Along each side of a heat sink, fins have to fit between the fasteners. Your fin stands in banks there, 22 per heat sink, so 2.2 million a year.

Measured along the air from the heat sink's centre, a washer ends at 4.2 mm and a guide pin's hole begins at 42 mm. A driver comes down at both nuts, at 0 and 47.5 mm. The bank must clear all of these.

The fin stands on a flat nickel-plated base and is soft soldered to it. Its neighbours are 21 mm high at 1.96 mm pitch and 0.3 mm thick, with closed tops. They interlock at 13.5 and 35.5 mm from the centre, top and bottom, by a tooth 1.2 mm wide in a notch 2.8 mm wide and 0.9 mm deep. Air passes at about 5 m/s, and technicians lift the heat sink by the ends of these banks.

The free length runs from 4.2 to 42 mm. I make the fin 34 mm long, from 7.5 to 41.5 mm, which leaves 3.3 mm at the washer and 0.5 mm at the pin's hole. Its middle is then at 24.5 mm, and the two locks fall 11 mm either side of it.

Aluminium 1050 strip, 0.3 mm thick, is cut and folded in a progressive die and nickel plated so that it solders. The web stands between a foot and a roof, each 1.96 mm deep, which space the fins and shut the air in. At every lock a windowed tongue hooks over the neighbour's tooth with 0.05 mm of play, so a bank stays closed before soldering.

Both upper corners are rounded at 2 mm, since hands hold the bank by its ends. A hard pinch on the flat side would still dent a 0.3 mm web, so lifting by the ends has to be the rule.

The model, in CadQuery:

```python
"""Short fin. y runs along the air from the fin's own middle, which lies 24.5 mm from the heat sink's centre."""

import cadquery as cq

FIN_T, FIN_H, FIN_PITCH, FIN_CORNER = 0.3, 21, 1.96, 2
BEND_R, FLANGE_CORNER = 0.3, 0.8
FOLD = BEND_R + FIN_T
SHORT_L = 34
SHORT_LOCKS = [-11, 11]
TOOTH_W, NOTCH_W, NOTCH_L, TONGUE_L, TONGUE_TIP_W, LOCK_PLAY = 1.2, 2.8, 0.9, 1.5, 0.6, 0.05
NICK_R = 0.5
EDGE_NICKS, EDGE_NICK_DEPTH = (9, 16), 0.2  # heights of nicks in the front edge; this fin has only the lower one, and the upper is not used here


def web(length, locks):
    """The upright part of a fin between its folds, with a tooth above and below at each lock."""
    nick = (
        cq.Workplane("YZ")
        .center(EDGE_NICK_DEPTH - NICK_R - length / 2, EDGE_NICKS[0])
        .circle(NICK_R)
        .extrude(FIN_T)
    )
    teeth = (
        cq.Workplane("YZ")
        .pushPoints([(y, FIN_H / 2) for y in locks])
        .rect(TOOTH_W, FIN_H)
        .extrude(FIN_T)
    )
    return (
        cq.Workplane("YZ")
        .center(0, FIN_H / 2)
        .rect(length, FIN_H - 2 * FOLD)
        .extrude(FIN_T)
        .edges("|X and >Z")
        .fillet(FIN_CORNER)
        .cut(nick)
        .union(teeth)
    )


def lock_blocks(x, locks, length, width):
    """A block at each lock, reaching out from x."""
    return (
        cq.Workplane("XY")
        .pushPoints([(x, y) for y in locks])
        .box(length, width, FOLD, centered=(False, True, False))
    )


def flange(length, locks):
    """A fin's foot or roof, from the outer face of the web."""
    return (
        cq.Workplane("XY")
        .box(FIN_PITCH, length, FOLD, centered=(False, True, False))
        .edges("|Z and >X")
        .fillet(FLANGE_CORNER)
        .union(lock_blocks(FIN_PITCH, locks, NOTCH_L - LOCK_PLAY, NOTCH_W - 2 * LOCK_PLAY))
        .union(lock_blocks(FIN_PITCH, locks, TONGUE_L, TONGUE_TIP_W))
        .cut(lock_blocks(0, locks, NOTCH_L, NOTCH_W))
        .cut(lock_blocks(0, locks, FIN_PITCH + FIN_T + LOCK_PLAY, TOOTH_W + 2 * LOCK_PLAY))
    )


def fin(length, locks):
    """A channel: the foot is soldered down, and the roof closes the gap to the next fin."""
    foot = flange(length, locks)
    roof = flange(length - 2 * FIN_CORNER, locks).translate((0, 0, FIN_H - FOLD))

    # the channel's section rounds both folds
    middle = (FIN_H / 2, 0, FIN_H / 2)
    inside = (
        cq.Workplane("XY", origin=middle)
        .box(FIN_H - 2 * FIN_T, 2 * length, FIN_H - 2 * FIN_T)
        .edges("|Y")
        .fillet(BEND_R)
    )
    channel = (
        cq.Workplane("XY", origin=middle)
        .box(FIN_H, 2 * length, FIN_H)
        .edges("|Y")
        .fillet(FOLD)
        .cut(inside)
    )
    return web(length, locks).union(foot.intersect(channel)).union(roof.intersect(channel))


result = fin(SHORT_L, SHORT_LOCKS)
```
